Thin sheets, bonded into a stack 8 mm high, form the stationary core of a propeller motor. This is one sheet. Positions are from the motor's axis.
- Outside: 42 magnets turn round the core, their faces 41.0 mm from the axis; the running gap is 0.5 mm.
- Inside: a round seat of 53.9 mm diameter, glued. The stack stands on a shoulder of 56 mm diameter at the foot of this seat. The seat has a notch 14 mm wide, open inward to 14 mm from the axis, which must fix the core's angle.
- Coils: 36, one to a tooth, each nine turns in one layer at 1 mm pitch. The wire measures 0.99 mm over its enamel and is laid in from outside, after the slots get a 0.2 mm coat.
- Each tooth carries 29 µWb over the full stack, alternating at about 1,100 Hz.
- Torque on the core: 2 N m.
- Needed: 60,000 a year.

Sixty thousand sheets a year pay for a progressive die, whose pilots locate the strip at every station so that bore, slots and outside run true. At 1,100 Hz eddy currents decide the thickness: 0.2 mm, forty to the stack. The material is electrical steel M270-35A; that grade covers 0.35 mm strip only, so the order must name a 0.2 mm grade such as NO20.

The gap fixes the outside at 81 mm. Teeth are 2.4 mm wide, which gives 29 µWb / (2.4 × 8 mm²) = 1.5 T, below saturation. Their flanks are parallel, with 9.8 mm from slot floor to tooth head, enough for nine turns at 1 mm. At the first turn the slot is 2.86 mm wide; two wires and two coats need 2.38.

The slot mouth is 1.9 mm. Coated, it leaves 1.5 mm for the 0.99 mm wire to enter. The bore is 54 mm, and a tab 13.7 mm wide reaches 2.5 mm inward into the notch, with 0.15 mm of play a side.

The part in CadQuery (millimetres):

```python
"""Lamination."""

import math

import cadquery as cq

TEETH = 36
TOOTH_STEP = 360 / TEETH
CORE_D, CORE_BORE = 81, 54
SHEET_T = 0.2
TOOTH_W = 2.4
ROOT_R, HEAD_R, LIP_R = 29.4, 39.2, 39.7  # slot floor, underside of a tooth's head, its lips
SLOT_MOUTH, SLOT_FILLET = 1.9, 0.4  # coated, the mouth leaves 1.5 for wire of 0.99 over its enamel
TAB_H, TAB_PLAY = 2.5, 0.3  # the tab in the bore keys the stack into the base's lead notch
SHOULDER_D = 56  # under the stack
NOTCH_W = 14


def slot_points():
    """Corners of the winding slot on +x; its mouth runs out past the teeth."""
    a = math.radians(TOOTH_STEP / 2)
    root, head = (
        (r * math.cos(a) + TOOTH_W / 2 * math.sin(a), r * math.sin(a) - TOOTH_W / 2 * math.cos(a))
        for r in (ROOT_R, HEAD_R)
    )
    side = [root, head, (LIP_R, SLOT_MOUTH / 2), (CORE_D / 2 + 0.5, SLOT_MOUTH / 2)]
    return [(x, -y) for x, y in side] + side[::-1]


def slot():
    return (
        cq.Workplane("XY")
        .polyline(slot_points())
        .close()
        .extrude(SHEET_T)
        .edges("|Z")
        .filter(lambda e: e.Center().x < HEAD_R)
        .fillet(SLOT_FILLET)
    )


def slotted_disc(bore):
    cutter = slot().val()
    slots = cq.Workplane("XY").polarArray(0, 0, 360, TEETH).eachpoint(lambda loc: cutter.moved(loc))
    return cq.Workplane("XY").circle(CORE_D / 2).circle(bore / 2).extrude(SHEET_T).cut(slots)


tab_l = (SHOULDER_D - CORE_BORE) / 2 + TAB_H
tab = (
    cq.Workplane("XY")
    .box(tab_l, NOTCH_W - TAB_PLAY, SHEET_T, centered=(False, True, False))
    .translate((SHOULDER_D / 2 - tab_l, 0, 0))
)

result = slotted_disc(CORE_BORE).union(tab)
```
